The painted skins of a robot's base need firm fixing points near its four corners, where they get knocked.

- Place: x from the wheel axle toward the robot's end, z from the floor, y from the centre line.
- Behind it: floor plate (edge at y 440, z 26 to 36, ending at x 433) and castor plate (edge at y 440, z 110 to 122, from x 433).
- In front: skins whose inner face is at y 448. They are flat up to x 496, then curve inward.
- Two skins meet at x 366. One has an M6 screw at x 330, z 48. The other has four, at x 395, z 48 and 145, and at x 480, z 60 and 133.
- A push of 720 N on the bumper is shared by two corners.
- Ground clearance: 25 mm.
- 2,000 a year; one part for all corners.

The space between the welded edges at y 440 and the skin at y 448 is 8 mm, and a flat plate of that thickness fills it. It gives each M6 screw 8 mm of thread, so no weld nuts are needed. S235 welds straight to both neighbours.

The plate runs from x 310 to 495. The rear end leaves 20 mm behind the first screw, and the front end stops just before the skin curves away. It therefore backs the joint between the two skins and holds both in one plane. It reaches from z 26, level with the floor plate's underside, up to z 160, 15 mm above the highest screw.

All five threads go right through and the plate has no hand, so the same laser-cut piece turns round to suit any corner. The threads are tapped in a jig.

The part in CadQuery (millimetres):

```python
"""Corner plate. x and z are the brief's; y 0 is the middle of the thickness, which stands 444 from the robot's centre line."""

import cadquery as cq

FLOOR_Z = 36
PLATE = 10
WALL_T = 8
WALL_TOP = 160
CORNER_SPAN = (310, 495)

PANEL_SCREWS = [(-330, 48), (330, 48)]
SKIRT_SCREWS = [(395, 48), (395, 145), (480, 60), (480, 133)]

x0, x1 = CORNER_SPAN
z0, z1 = FLOOR_Z - PLATE, WALL_TOP

screw_holes = (
    cq.Workplane("XZ")
    .pushPoints(SKIRT_SCREWS + PANEL_SCREWS[1:])
    .circle(6 / 2)
    .extrude(WALL_T, both=True)
)

plate = (
    cq.Workplane("XZ")
    .center((x0 + x1) / 2, (z0 + z1) / 2)
    .rect(x1 - x0, z1 - z0)
    .extrude(WALL_T / 2, both=True)
    .edges("|Y")
    .fillet(4)
    .cut(screw_holes)
)

result = plate
```
